Under the cargo box a rocking bar ties the two side units together, so that one tips up as the other tips down. Please design the bar itself; it is one per machine, 200 a year.

Take the pin it swings on as datum. A steel boss, 38 mm outside, passes through the bar there and is welded to it. Two links hang on M12 studs, 380 mm to each side and 52 mm below the pin. Each pushes up with 3.5 kN at worst, while the bar swings up to 7 degrees either way.

The floor is 40 mm above the pin, and the box's rails close the space 406 mm out on each side. The links also lean by up to 8 degrees, out of the bar's plane. A 25 mm square tube, welded behind each arm along the line from pin to stud, takes that push. Mud and water reach everything.

The main load lies in the bar's own plane, so a flat plate on edge suits it: 8 mm S355, laser cut and powder coated after welding. The studs sit low, so the arms droop, and at full swing they stay under the floor.

Each arm tapers from 68 mm deep at the boss to 31 mm at the tip, following the bending moment. Two slots, 140 x 20 mm, lighten each arm along its middle, where bending stresses it least. The 25 mm tube still covers them with 2.5 mm to weld on at each side.

Bending is worst along the first slot. At its inner end 3.5 kN x 320 mm on 5,300 mm³ gives about 210 MPa; the tube carries the shear past the slots.

The tips end 396 mm out and swing to about 400, inside the rails. The boss hole is 38.3 mm and the stud holes are 12.5 mm.

CAD program (CadQuery, mm):

```python
"""Balance bar. Its arms droop, so that they stay under the floor as they swing."""

import math
import cadquery as cq

BOTH = (1, -1)
EDGE_BREAK = 0.2  # by hand, on the cut edges that a hand meets on pieces too large to tumble
BOX_LOW_Z = 370
FLOOR_Z = 450
BOX_RAIL_W = FLOOR_Z - BOX_LOW_Z
WELD_PLAY = 0.3  # of a hole that a tube is welded into
LINK_Y = 380
LINK_TOP_Z = 358
LINK_EYE_R = 16
LINK_HOLE_D = 12.5
CARRIER_W = BOX_RAIL_W
BALANCE_Z = FLOOR_Z - CARRIER_W / 2
BAR_T = 8
BAR_UP = 30
BAR_DOWN = 38
BAR_DROP = BALANCE_Z - LINK_TOP_Z
BAR_SLOTS = [(120, 140, 20), (270, 140, 20)]  # on the line from the pin to each eye: how far out, length and width
BAR_BOSS_D = 38


def reflected(half):
    """A whole outline from its half at x > 0."""
    return [*half, *((-x, y) for x, y in reversed(half))]


bar = (
    cq.Workplane("XY")
    .polyline(reflected([
        (BAR_BOSS_D / 2, -BAR_DOWN),
        (LINK_Y + LINK_EYE_R, -BAR_DROP - LINK_EYE_R - 1),
        (LINK_Y + LINK_EYE_R, LINK_EYE_R - BAR_DROP - 2),
        (BAR_BOSS_D / 2, BAR_UP),
    ]))
    .close()
    .extrude(BAR_T)
    .edges("|Z")
    .fillet(LINK_EYE_R - 4)
)

holes = (
    cq.Workplane("XY")
    .circle((BAR_BOSS_D + WELD_PLAY) / 2)
    .extrude(BAR_T)
    .pushPoints([(s * LINK_Y, -BAR_DROP) for s in BOTH])
    .circle(LINK_HOLE_D / 2)
    .extrude(BAR_T)
)
bar = bar.cut(holes)

for s in BOTH:
    arm = cq.Vector(s * LINK_Y, -BAR_DROP, 0).normalized()
    angle = math.degrees(math.atan2(arm.y, arm.x))
    for along, length, width in BAR_SLOTS:
        slot = (
            cq.Workplane("XY")
            .center(arm.x * along, arm.y * along)
            .slot2D(length, width, angle)
            .extrude(BAR_T)
        )
        bar = bar.cut(slot)

result = bar.faces("<Z or >Z").edges().chamfer(EDGE_BREAK)
```
